One of two folding blades of a drone's propeller that turns clockwise seen from above, at up to 4,800 rpm, each blade lifting 72 N; 400 are needed a year. It swings on an 8 mm steel bush 30 mm from the rotor's axis, between two friction washers 24 mm across and 0.5 mm thick, in a gap of 7.3 mm, and its tip may reach 350 mm from the axis. For transport both blades fold to the same side and lie parallel, their pivots 60 mm apart, and the pair must match closely in weight, in sun, rain and dust.

Four hundred twisted, matching blades a year justify a mould, and PA6-GF30 fills thin edges and takes knocks.

The folded pair sets the width in plan: with pivots 60 mm apart, each blade may be no wider than that, and this one peaks at about 59 mm. Pitch falls from about 19° near the root to 8° near the tip, because the tip moves faster.

The eye is 26 mm across and 6 mm thick, which with its washers leaves 0.3 mm in the gap. About 53 g centred 152 mm from the axis pulls 0.053 × 0.152 × 503² = 2.0 kN. Beside the 8.2 mm bore some 96 mm² remain, so the mean stress is 21 MPa.

A solid 6 mm eye beside a 4 mm blade would sink and cool unevenly. Ring grooves 1.2 mm deep core it from both faces, and five lengthwise grooves core the pad beyond from below. They run with the pull, and their bottoms are rounded. Fatigue there still needs a spin test.

The model, in CadQuery:

```python
"""Clockwise blade. The origin lies on the pivot, 30 mm from the rotor's axis, halfway through the eye's thickness; x runs to the tip, z up."""

from math import sqrt
import cadquery as cq

ROOT_R = 13
ROOT_T = 6
BUSH_D = 8
PAD_X, PAD_R, PAD_HOLE_D = 22, 5, 4
ROOT_GROOVES, ROOT_GROOVE_W, ROOT_GROOVE_DEPTH, PAD_CORE = (7.2, 10.8), 1.2, 1.2, 1.7
PAD_GROOVES, PAD_GROOVE_PITCH, PAD_GROOVE_R = [(13, 19), (12.5, 19), (11, 15.5)], 3.3, 0.5  # under the pad: from and to, the middle one first
BLADE_EDGE = 0.9
BLADE_ROWS = [(6, 10, 0, -10, 0, 4, 0), (13, 12.5, 0.3, -12.5, -0.3, 4, 0), (21, 14.5, 1.5, -16, -2, 4, 0.3),
              (35, 16.5, 5, -25, -7, 4.2, 1.2), (50, 19, 7.5, -33, -10.5, 4.3, 2), (66, 22, 8.5, -36, -11, 4.3, 2.5),
              (90, 23.5, 8.5, -35, -9, 4.2, 2.6), (130, 22.5, 8, -31, -5.5, 4, 2.4), (180, 19.5, 7, -25, -2.5, 3.5, 2),
              (240, 16, 5.5, -17.5, -0.5, 2.8, 1.4), (280, 14, 4.3, -13.5, 0.2, 2.3, 1), (300, 12.5, 3.8, -12, 0.7, 2, 0.8),
              (309, 10, 4.5, -11.5, 2.2, 1.8, 0.6), (316, 3, 8, -11, 7, 1.5, 0.3)]


def hull(length, ra, rb):
    """Two circles and the tangents between them, the first circle on the origin and the second along x."""
    c = (ra - rb) / length
    s = sqrt(1 - c ** 2)
    return (
        cq.Workplane("XY")
        .moveTo(ra * c, ra * s)
        .threePointArc((-ra, 0), (ra * c, -ra * s))
        .lineTo(length + rb * c, -rb * s)
        .threePointArc((length + rb, 0), (length + rb * c, rb * s))
        .close()
    )


def blade_line(row, hand, side):
    """Points from the leading to the trailing edge, on the upper face (1), the camber line (0) or the lower face (-1)."""
    x, y0, z0, y1, z1, thick, camber = row
    swell = lambda f: 2.6 * sqrt(f) * (1 - f)
    return [cq.Vector(x, hand * (y0 + (y1 - y0) * f), z0 + (z1 - z0) * f + 4 * camber * f * (1 - f) + side * (BLADE_EDGE + (thick - BLADE_EDGE) * swell(f)) / 2)
            for f in (0, 0.06, 0.18, 0.35, 0.55, 0.78, 1)]


hand = -1

outlines = []
for row in BLADE_ROWS:
    upper, lower = blade_line(row, hand, 1), blade_line(row, hand, -1)
    outlines.append(cq.Wire.assembleEdges([
        cq.Edge.makeSpline(upper),
        cq.Edge.makeLine(upper[-1], lower[-1]),
        cq.Edge.makeSpline(lower[::-1]),
        cq.Edge.makeLine(lower[0], upper[0]),
    ]))
blade = cq.Workplane(obj=cq.Solid.makeLoft(outlines))
piece = blade.union(hull(PAD_X, ROOT_R, PAD_R).extrude(ROOT_T / 2, both=True))

root_grooves = (
    cq.Workplane("XZ")
    .pushPoints([(r, s * ROOT_T / 2) for r in ROOT_GROOVES for s in (-1, 1)])
    .slot2D(2 * ROOT_GROOVE_DEPTH, ROOT_GROOVE_W, 90)
    .revolve(360, (0, 0, 0), (0, 1, 0))
)
piece = piece.cut(root_grooves)

for k in range(1 - len(PAD_GROOVES), len(PAD_GROOVES)):
    start, end = PAD_GROOVES[abs(k)]
    groove = (
        cq.Workplane("XZ")
        .workplane(offset=k * PAD_GROOVE_PITCH)
        .center((start + end) / 2, -ROOT_T / 2)
        .slot2D(end - start, 2 * PAD_CORE)
        .extrude(ROOT_GROOVE_W / 2, both=True)
        .faces("|Y")
        .edges()
        .fillet(PAD_GROOVE_R)
    )
    piece = piece.cut(groove)

holes = (
    cq.Workplane("XY")
    .circle(BUSH_D / 2 + 0.1)
    .moveTo(PAD_X, 0)
    .circle(PAD_HOLE_D / 2)
    .extrude(2 * ROOT_T, both=True)
)
result = piece.cut(holes)
```
